An encoder rides on the tail of a motor's shaft. This part keeps its body from turning, yet lets it follow the shaft. Origin: the shaft's axis on the bracket's flat seat; x through the two bracket screws, seen from the rear; mm.

- Bracket: M3 threads at x = ±45. The encoder must be adjustable by 5° either way about the axis.
- Encoder body: flat pads 6 above the seat, with M3 threads at y = ±19.5.
- A retaining ring, 21.5 across, turns at that height round the axis.
- An LED at (-21.65, 12.5) has a rim 5.4 across and two bare live leads of 0.5, 2.5 apart, which pass this part. It is earthed and must not touch them.
- Motion: 0.15 along the axis as the motor warms, and slight runout each turn.
- Air at 75 °C. 6,000 a year.

It must be stiff about the axis and soft along it, which suits a thin flat spring: 301 stainless, 0.4 mm thick, blanked and formed.

A ring of 48 mm carries two arms, 22 mm wide, that turn down as legs and end in feet on the seat. The encoder is screwed to the ring a quarter turn from the arms, so the ring can flex between the two pairs of screws and let the body move and tilt. The wide arms resist turning. Runout along x is taken up by the legs, which bend. Along y the sheet is pushed in its own plane and hardly yields, so runout that way loads the encoder's bearings each turn. There the part as drawn fails to let the encoder follow the shaft, and one arm must go, with its leg and foot. The body can then swing about the leg that is left, which yields to so small a twist, while the wide arm still keeps it from turning with the shaft. The price is a slight swing: 0.01 mm of runout along y turns the body by 0.01 / 37 rad, or 0.0155°, about a third of one of the encoder's 8192 pulses. The bends have an inside radius of 1.6 mm, four times the thickness.

The feet have curved slots of 10° for the adjustment. The 30 mm bore clears the retaining ring by 4.25 mm. A 7 mm notch keeps the metal 0.8 mm from the LED's rim and 2 mm from its leads. A second notch opposite lets the plate go on either way round.

The part in CadQuery (millimetres):

```python
"""Encoder spring plate. Stiff about the axis and along y, soft along the axis: the feet stand on z = 0, and the encoder's body is screwed to the ring a quarter turn from them."""

import math

import cadquery as cq

CLEAR = {3: 3.4, 4: 4.5, 5: 5.5, 6: 6.6}  # clearance holes
SPRING_T, SPRING_BEND, SPRING_HIGH, SPRING_D, SPRING_BORE = 0.4, 1.6, 6, 48, 30
EAR_W, EAR_LEG, EAR_END, EAR_CORNER, EAR_ANGLE = 22, 37, 50, 2, 120
EAR_SCREW_R = 45
EAR_SLOT = 10
LED_NOTCH_D = 7  # keeps the earthed spring plate off the LED's rim and bare leads
SPRING_SCREW_R = 19.5
TRACK_R = 25


def plan_plane():
    return cq.Workplane("XY", origin=(0, 0, -1))


def spring_outline(reach, height):
    """The spring plate's ring with its two arms, which reach that far. Two notches let it clear the LED either way round."""
    arms = plan_plane().rect(2 * reach, EAR_W).extrude(height)
    notches = plan_plane().polarArray(TRACK_R, 270 - EAR_ANGLE, 360, 2).circle(LED_NOTCH_D / 2).extrude(height)
    return (
        plan_plane()
        .circle(SPRING_D / 2)
        .extrude(height)
        .union(arms)
        .cut(notches)
        .edges("|Z")
        .filter(lambda e: abs(e.Center().x) < EAR_LEG)
        .fillet(3)
    )


def ear_slot(height):
    a = math.radians(EAR_SLOT / 2)
    inner, outer = EAR_SCREW_R - CLEAR[3] / 2, EAR_SCREW_R + CLEAR[3] / 2
    x1, y1 = inner * math.cos(a), inner * math.sin(a)
    x2, y2 = outer * math.cos(a), outer * math.sin(a)
    return (
        plan_plane()
        .moveTo(x1, -y1)
        .threePointArc((inner, 0), (x1, y1))
        .tangentArcPoint((x2, y2), relative=False)
        .threePointArc((outer, 0), (x2, -y2))
        .tangentArcPoint((x1, -y1), relative=False)
        .close()
        .extrude(height)
    )


t, r, top = SPRING_T, SPRING_BEND, SPRING_HIGH
half = (
    cq.Workplane("XZ")
    .moveTo(0, top)
    .lineTo(EAR_LEG - r, top)
    .tangentArcPoint((EAR_LEG + t, top - r - t), relative=False)
    .lineTo(EAR_LEG + t, t + r)
    .tangentArcPoint((EAR_LEG + t + r, t), relative=False)
    .lineTo(EAR_END, t)
    .lineTo(EAR_END, 0)
    .lineTo(EAR_LEG + t + r, 0)
    .tangentArcPoint((EAR_LEG, t + r), relative=False)
    .lineTo(EAR_LEG, top - t - r)
    .tangentArcPoint((EAR_LEG - r, top - t), relative=False)
    .lineTo(0, top - t)
    .close()
    .extrude(SPRING_D, both=True)
)

height = top + 2
holes = (
    plan_plane()
    .circle(SPRING_BORE / 2)
    .pushPoints([(0, -SPRING_SCREW_R), (0, SPRING_SCREW_R)])
    .circle(CLEAR[3] / 2)
    .extrude(height)
)
slot = ear_slot(height)
plan = (
    spring_outline(EAR_END, height)
    .edges("|Z")
    .filter(lambda e: abs(e.Center().x) > EAR_LEG)
    .fillet(EAR_CORNER)
    .cut(holes)
    .cut(slot)
    .cut(slot.mirror("YZ"))
)

spring = half.mirror("YZ", union=True).intersect(plan, clean=True)

result = spring
```
